- Finger nut that sets the height of one corner of a printer's bed.
- Datum: the M4 levelling screw's axis, at the underside of the bed's carrier. The screw ends 14 below it.
- A 71 N spring lifts the bed there and so pulls the nut up against the carrier. The bed's weight takes off 9 N, and the heaviest print, at that corner, 38 N more.
- At the rear corners a roller block is in the way: its plate, 8 thick, lies under the carrier with a corner 8 and 11 from the axis, rounded by 3. Below that plate, a roller comes within 19.4.
- The frame lies 31 below the datum.
- Turned by hand without a tool, in steps fine enough for a first print layer.
- Must not creep while the bed shakes.
- 3,200 a year.

The roller block decides the outline. A wheel large enough for fingers would hit its corner, 14.8 from the axis, so a 12 mm hub drops the rim past the block's plate. The hub stands 9 above a 6 mm rim, which leaves 1 under the plate. The rim's diameter of 32 stays 3.4 off the roller.

On an empty bed, 62 N of pull and its friction take about 60 N mm to turn, or 4 N at the rim: easy by finger. Under the heaviest print 24 N is left to keep it from creeping. One turn moves the bed 0.7 mm, so a twentieth of a turn gives 0.035.

The M4 thread runs the full 15, and 14 of it covers the screw, which makes up for aluminium's softer thread. All faces are round the same axis, so the wheel is turned from 6061-T6 bar, tapped and parted off in one chucking. The edges have 0.5 chamfers.

The part in OpenSCAD (millimetres):

```openscad
// Levelling wheel. Origin: on its axis at the rim's underside, 15 below the carrier; the hub points up.

$fn = 96;

WHEEL_D = 32;
WHEEL_T = 6;
WHEEL_HUB = 12;
WHEEL_L = 15;

r = WHEEL_D / 2;
hub = WHEEL_HUB / 2;

// A piece of revolution about Z from its half section (radius, height).
module turned(points) {
    rotate_extrude()
        polygon(points);
}

turned([
    [2, 0],
    [r - 0.5, 0],
    [r, 0.5],
    [r, WHEEL_T - 0.5],
    [r - 0.5, WHEEL_T],
    [hub, WHEEL_T],
    [hub, WHEEL_L - 0.5],
    [hub - 0.5, WHEEL_L],
    [2, WHEEL_L]
]);
```
